- Pushes two guide rollers of a linear axis outward against their rod, both at once, then locks them.
- Datum: line through the two roller axles, at its middle; outward is toward the rod.
- Lies on a flat shelf of the carriage, which runs from 5.2 inward to 6 outward and is 48 long.
- Two M4 axles come up through 5 mm holes in the shelf, 17 either side of the middle, and must be held by this part. Their ends reach 4 above the shelf.
- An M4 set screw with a 90 degree cone rises through the shelf at the datum and must drive the part outward.
- Movement: 0.5 each way.
- Force: about 90 N from the cone, shared by both axles; once locked, up to 260 N inward on the pair.
- Headroom: 5 above the shelf at the outer edge.
- Greased, indoors; 50,000 a year.

One bar that serves as the nut for both axles lets a single screw preload both rollers equally. It is 44 x 9.5 mm and 4 mm thick, so the axle ends finish flush and the steel gives a full diameter of M4 thread.

The cone bears in a notch 4.5 mm wide, open on the inner side. Its end lies 1 mm outward of the datum, where the cone is 2 mm across. With a 45 degree flank, the bar moves as far as the screw rises, so 20 degrees of turn gives 0.04 mm.

The notch leaves a section 4 mm deep. If the clamped faces slipped, bending there would reach 260 x 34 / 4 / 10.7 = 207 MPa, within S355's yield. The inner edge stops 0.7 mm short of the shelf's end, so the full movement stays free.

The outline is blanked from strip. The holes are drilled and tapped in a jig, and zinc plating keeps off rust.

The model, in FreeCAD:

```python
"""Preload bar. The nut of both set axles. The preload screw's cone bears in its notch and wedges both rollers onto their rod; the axles then clamp it."""

import math

import FreeCAD as App
import Part
from FreeCAD import Vector

ROLLER_X, ROLLER_Y = 17, 12
BAR_L, BAR_FROM, BAR_TO, BAR_T, BAR_R, BAR_NOTCH_W = 44, 7.5, 17, 4, 2, 4.5
CONE_BEARS_D = 2


def rounded_outline(corners):
    """A face from square corners (x, y, radius), in order."""
    points = [Vector(x, y, 0) for x, y, r in corners]
    arcs = []
    for i, (x, y, r) in enumerate(corners):
        p = points[i]
        back = (points[i - 1] - p).normalize()
        ahead = (points[(i + 1) % len(points)] - p).normalize()
        middle = p + (back + ahead) * (r * (1 - math.sqrt(0.5)))
        arcs.append((p + back * r, middle, p + ahead * r))
    edges = []
    for i, (start, middle, end) in enumerate(arcs):
        edges.append(Part.LineSegment(arcs[i - 1][2], start).toShape())
        edges.append(Part.Arc(start, middle, end).toShape())
    return Part.Face(Part.Wire(edges))


def bar_outline():
    """y = 0 on the line of its axles."""
    x, notch_x = BAR_L / 2, BAR_NOTCH_W / 2
    y_from, y_to = BAR_FROM - ROLLER_Y, BAR_TO - ROLLER_Y
    notch_y, notch_r = CONE_BEARS_D / 2, BAR_NOTCH_W / 2 - 0.05
    return rounded_outline([
        (-x, y_from, BAR_R),
        (-notch_x, y_from, BAR_R),
        (-notch_x, notch_y, notch_r),
        (notch_x, notch_y, notch_r),
        (notch_x, y_from, BAR_R),
        (x, y_from, BAR_R),
        (x, y_to, BAR_R),
        (-x, y_to, BAR_R),
    ])


outline = bar_outline()
bar = outline.extrude(Vector(0, 0, BAR_T))
for x in (-ROLLER_X, ROLLER_X):
    bar = bar.cut(Part.makeCylinder(2, BAR_T + 2, Vector(x, 0, -1)))  # M4

result = bar
Part.show(result)
```
